A glowing line round the back of a delivery robot shows that it is charging. The lamp is a blue LED strip, 8 mm wide and 1.6 mm thick, stuck in a channel 3 mm deep, 10 mm wide at its floor and 18 at its mouth. The channel runs along the back wall of a groove in the plastic skirt; design the cover that spreads its light. In plan the skirt is 490 mm long and 418 wide, with rounded corners of about 75 mm, and the groove runs round its rear from one flank to the other, ending 39 mm behind the wheel axle at its lower edge and 45 mm at its upper edge. It is 10 mm deep and 32 mm high, narrowing to 28 at its ends, with 1.5 mm inside corners. Luggage and trolleys scrape along the skirt, and cleaners wipe it. 1,500 a year.

One strip of light should show no joints, so the band is a single U that follows the groove round both corners. Opal polycarbonate spreads the light and withstands knocks.

It is 3 mm thick and rests with its upper edge against the groove's back wall, so its face lies 6.5 to 7 mm below the skirt's skin, where a trolley scrapes past without touching it. Above and below the channel the back wall forms two ledges, and silicone bonds the band to both. The wall is upright and the band leans, so the silicone also fills a gap of 0.4 to 0.5 mm at the lower ledge. The strip is thinner than its channel, which leaves about 1.7 mm of air between the LEDs and the band.

The mould opens upward, along the band's height, which is far less than the 200 mm length of its legs. Its faces lean 1° for that. The edges stay 1.5 mm inside the groove all round, which clears the rounded inside corners and leaves room for the ends to be placed.

The part in CadQuery (millimetres):

```python
"""Light band. The opal band in the rear groove, from flank to flank; it is bonded with neutral silicone to the ledges above and below the LED strip.

The origin lies on the floor midway between the drive wheels, z points up, and the robot's rear points to -y.
"""

from math import cos, radians, sin, tan
import cadquery as cq

HALF_W, HALF_L, CORNER = 202, 245, 75
CORNER_X, CORNER_Y = HALF_W - CORNER, HALF_L - CORNER
WALL = 3
CORE_DRAFT = 0.55
EDGE_DRAFT = tan(radians(CORE_DRAFT))  # edges that run along a mould's pull
BULGE = 7
GROOVE_Z, GROOVE_END, GROOVE_SLANT, GROOVE_DEPTH = (194, 226), -39, 6, 10
ROOT_R = WALL / 2
BAND_DRAFT = 1


def skirt_plan(z, inset, bulge):
    """One half of the base in plan, from the middle plane to the +x flank."""
    r, lean = CORNER - inset, (2 * bulge - 2) / (CORNER_Y + 5)
    tangent = (CORNER_X + r * cos(lean), -CORNER_Y - r * sin(lean))
    waist = (HALF_W + bulge - inset, 0)
    return (
        cq.Workplane("XY", origin=(0, 0, z))
        .moveTo(0, inset - HALF_L)
        .lineTo(CORNER_X, inset - HALF_L)
        .tangentArcPoint(tangent, relative=False)
        .tangentArcPoint(waist, relative=False)
        .lineTo(0, 0)
        .close()
        .val()
    )


def mouth_wedge(z, end, grow, slant=0):
    """The side view of a slot that opens toward -y."""
    rise = (end + HALF_L) * EDGE_DRAFT
    lead = 15 * EDGE_DRAFT
    return [
        (-HALF_L - 15, z[0] - grow - lead),
        (end + grow, z[0] - grow + rise),
        (end + grow - slant, z[1] + grow - rise),
        (-HALF_L - 15, z[1] + grow + lead),
    ]


def groove_side_view(grow):
    return mouth_wedge(GROOVE_Z, GROOVE_END, grow, GROOVE_SLANT)


def band_form(inset):
    """All that lies behind a face of the light band, which leans in toward its top."""
    low, high = GROOVE_Z
    bottom = skirt_plan(low, inset - (high - low) * tan(radians(BAND_DRAFT)), BULGE)
    top = skirt_plan(high, inset, BULGE)
    return cq.Workplane(obj=cq.Solid.makeLoft([bottom, top], True))


groove = cq.Workplane("YZ").polyline(groove_side_view(-ROOT_R)).close().extrude(250, both=True)

half = band_form(GROOVE_DEPTH - WALL).cut(band_form(GROOVE_DEPTH)).intersect(groove)
band = half.union(half.mirror("YZ"))

result = band
```
